This is the sliding member of an electric strut in a walking robot's leg; 36 are needed a year. It runs in 25 mm plain bushes behind a rubber wiper, and must let a 16 mm ball screw, with a 17.7 mm guide bush on its tip, travel inside it. Its upper end stands 21 mm deep in a 25 mm bore, on a shoulder with a 19 mm hole, and is held by three radial pegs with 6 mm tips, 120° apart and 10.5 mm from the end. Its lower end stands on the floor of a 25 mm socket, 30 mm deep, and is held by an 8 mm cross pin 14 mm from the end, square to one of the pegs. Shoulder and floor are 495 mm apart. It takes 7 kN of push and pull, and 160 N·m of bending at the lower socket, in dust.

The ball screw inside and the bushes outside leave a tube of 24.92 mm with an 18 mm bore. I use quenched and tempered 42CrMo4, ground and hard chromed, because the wiper and bushes rub on it in dust.

Thrust goes straight through the end faces. Pull goes through the pegs and the pin. At the pin 178 mm² of section remain, which is 39 MPa at 7 kN, and the pin bears on 2 × 8 × 3.46 = 55 mm² with 126 MPa. Bending gives 160,000 / 1,106 = 145 MPa. All are low for this steel, so the ends keep their full diameter and need no threads or necks.

The three 6 mm holes go through one wall only, the 8 mm hole through both. All are drilled in one jig, since the pegs and the pin together set the angle between the two ends. Chamfers of 1 mm lead the tube into the wiper.

The model, in CadQuery:

```python
"""Rod. All its holes come from one jig, so the pin below is clocked to the pegs above. Its clearance leaves room for the chrome."""

import cadquery as cq

LEAD_IN = 0.5
BAND_W = 10
BAND_END = 5.5
ROD_D, ROD_BORE, ROD_L, ROD_PLAY = 25, 18, 495, 0.08
ROD_IN = 21
ROD_PIN_D = 8
ROD_PIN_Z = 14
PEGS = (0, 120, 240)
PEG_TIP_D = 6
PEG_Z = BAND_END + BAND_W / 2  # above the mouth of the bore that holds the upper end


def rim(d, z, way, size=LEAD_IN):
    """Two points that break the edge at diameter d and height z; way is +1 at a top end, -1 at a bottom end. They run upward."""
    return [(d / 2, z - way * size), (d / 2 - size, z)][::way]


ROD_PEG_Z = ROD_L - ROD_IN + PEG_Z

rod = (
    cq.Workplane("XZ")
    .polyline([(ROD_BORE / 2, 0), *rim(ROD_D - ROD_PLAY, 0, -1, 1), *rim(ROD_D - ROD_PLAY, ROD_L, 1), (ROD_BORE / 2, ROD_L)])
    .close()
    .revolve(360, (0, 0, 0), (0, 1, 0))
)

pin = cq.Workplane("XZ", origin=(0, 0, ROD_PIN_Z)).circle(ROD_PIN_D / 2).extrude(ROD_D / 2, both=True)
rod = rod.cut(pin)

peg = cq.Workplane("YZ", origin=(0, 0, ROD_PEG_Z)).circle(PEG_TIP_D / 2).extrude(ROD_D / 2)
for angle in PEGS:
    rod = rod.cut(peg.rotate((0, 0, 0), (0, 0, 1), angle))

result = rod
```
